Between the two table units of a glue robot the console needs a lid. It catches drips, gets wiped with solvent, and has to come off for work on the electrics below while the table units stay bolted down.

Take y from the rear edge of the front panel, x from the middle, and z from the top of the cross members that support the lid. These are 20 wide, centred at y 10, 230 and 490. Each table unit stands on a foot whose inner face is at x ±73. Above z 1.5 the unit overhangs that foot inward to x ±70. The rear panel's outer face is at y 501.5, and it is notched down to z 0 across the lid's width. The tables block access from above; the rear is free. The lid carries no more than a wiping hand. We build 300 machines a year.

Since the lid cannot be lifted out past the table units, it slides out to the rear. That makes it a flat sheet without flanges: 145 wide, 501.5 long and 1.2 thick.

The 1.2 mm sheet runs in the 1.5 mm gap under the units' overhangs, with 0.3 to spare. Each edge reaches 2.5 under the overhang, so the long sides are held down without screws and drips fall on the sheet, not beside it. At the feet 0.5 a side is left for sliding.

Two 4.5 mm holes at x ±40 take M4 screws into the rear cross member. They are the only fasteners to undo. The front edge just meets the front panel.

Polished 304 stainless stands solvent and scraping, and has no paint to lift. The blank is laser cut and needs no bending.

The model, in build123d:

```python
"""Deck. Its edges run under the table units; with two screws out it slides to the rear, and opens the console.

Here the rear edge of the front panel is at y = 48, and z = 0 is the middle of the sheet's thickness, 0.6 above the cross members."""

from build123d import *

def pm(*sizes):
    """Each size to both sides of the middle."""
    return [side * size for size in sizes for side in (-1, 1)]


def grid(first, second):
    return [(a, b) for a in first for b in second]


CLEAR = {2.5: 2.9, 3: 3.4, 4: 4.5, 5: 5.5, 6: 6.6, 8: 9}
SHEET = 1.5
FRAME_Y, FRAME_L = 48, 500  # the frame begins behind the front panel
FRAME_END = FRAME_Y + FRAME_L
MEMBER_Y = [58, 278, 538]
DECK_T = 1.2
DECK_PLAY = 0.5
DECK_X = pm(40)
Y_UNITS = {"y1": -128, "y2": 128}
BED_FOOT = (34, 55)
DECK_SPAN = pm(Y_UNITS["y2"] - BED_FOOT[1] - DECK_PLAY)
DOWN = (Align.CENTER, Align.CENTER, Align.MAX)
WAY = {"+X": (1, 0, 0), "-X": (-1, 0, 0), "+Y": (0, 1, 0), "-Y": (0, -1, 0), "+Z": (0, 0, 1), "-Z": (0, 0, -1)}


def on(face, level, pattern=((0, 0),)):
    """Places on the face that looks that way, each with its z out of the face."""
    point = {"X": lambda a, b: (level, a, b), "Y": lambda a, b: (a, level, b), "Z": lambda a, b: (a, b, level)}[face[1]]
    return [Plane(point(a, b), (0, 1, 0) if face[1] == "X" else (1, 0, 0), WAY[face]).location for a, b in pattern]


def slab(xs, ys, zs, mode=Mode.ADD):
    with Locations((sum(xs) / 2, sum(ys) / 2, sum(zs) / 2)):
        Box(*[abs(b - a) for a, b in (xs, ys, zs)], mode=mode)


def drilled(places, d, depth):
    with Locations(*places):
        Cylinder(d / 2, depth, align=DOWN, mode=Mode.SUBTRACT)


span = DECK_SPAN
screws_x = DECK_X

with BuildPart() as deck:
    slab(span, (FRAME_Y, FRAME_END + SHEET), pm(DECK_T / 2))
    drilled(on("+Z", DECK_T / 2, grid(screws_x, MEMBER_Y[-1:])), CLEAR[4], DECK_T)

result = deck.part
```
